- Two linear actuators raise a mower's deck; this part anchors the rear end of both.
- It is held by two upright posts of 30 mm square tube, their middles 410 mm either side of the machine's middle. The holes in them can suit the part.
- Two bought set collars, for a 20 mm bar and 14 mm wide, sit on it against the posts' inner faces. Each grips it with an M6 set screw, so that it can't slide sideways.
- Each actuator swings a few degrees on the 16 mm shoulder of a screw with an M12 thread, 18 mm long. The shoulder is 20 mm long, and its middle lies 468 mm from the machine's middle.
- Peak pull: 3,000 N on each actuator, square to the part.
- It is put in from one side of the finished frame.
- Outdoors, in rain. 300 a year.

One straight bar through both posts keeps the two pivots on one line, which two separate stubs would not do without a jig. It is bright C45 bar, 20 mm in diameter, sawn to 916 mm. That puts each end face 458 mm out, where the screw's shoulder seats.

Both ends are drilled 32 mm deep and tapped M12 for 26 mm, more than the screw's 18 mm thread. The weakest section is at the bottom of the drilled hole, 42 mm from the load: 3,000 × 42 / 732 mm³ = 172 MPa, less than half of what bright C45 bears before it yields.

The outside stays plain along its whole length, so the bar slides in from one side, through the posts and both set collars, which then hold it in place. Zinc plating keeps rust off.

CAD program (build123d, mm):

```python
"""Anchor rod. Runs through both posts; an actuator swings on each end."""

from build123d import *

CORE = {5: 4.2, 8: 6.8, 10: 8.5, 12: 10.2}  # tap drills
TAP_DEPTH, DRILL_DEPTH = 26, 32  # blind M10 and M12 holes
PLATE = 10
CRANK_X = 443
TIE_PIN_L = 30
ANCHOR_PIN_L = 20
TIE_X = CRANK_X + PLATE + TIE_PIN_L / 2
ANCHOR_D = 20
ANCHOR_HALF = TIE_X - ANCHOR_PIN_L / 2


def outline(*corners, plane=Plane.XY):
    """A polygon; a third number rounds that corner."""
    with BuildSketch(plane) as sketch:
        Polygon(*[c[:2] for c in corners], align=None)
        for c in corners:
            if len(c) > 2:
                fillet(sketch.vertices().sort_by_distance((c[0], c[1], 0))[0], c[2])
    return sketch.sketch


def half_section(*corners):
    """The (radius, z) outline of a round piece; a third number chamfers that corner."""
    points = []
    for before, c, after in zip((corners[-1], *corners), corners, (*corners[1:], corners[0])):
        here = Vector(c[:2])
        cut = [here + (Vector(other[:2]) - here).normalized() * c[2] for other in (before, after)] if len(c) > 2 else [here]
        points += [(p.X, p.Y) for p in cut]
    return outline(*points, plane=Plane.XZ)


def both_ends(*corners):
    """Corners for z > 0, followed by their images below z = 0."""
    return [*corners, *((c[0], -c[1], *c[2:]) for c in reversed(corners))]


def tapped(d):
    """Corners of a blind tapped hole in a half section, as (radius, depth), from its floor out."""
    return [(0, DRILL_DEPTH), (CORE[d] / 2, DRILL_DEPTH), (CORE[d] / 2, TAP_DEPTH), (d / 2, TAP_DEPTH), (d / 2, 0)]


with BuildPart() as rod:
    revolve(half_section(*both_ends(*[(r, ANCHOR_HALF - depth) for r, depth in tapped(12)], (ANCHOR_D / 2, ANCHOR_HALF))), Axis.Z)

result = rod.part
```
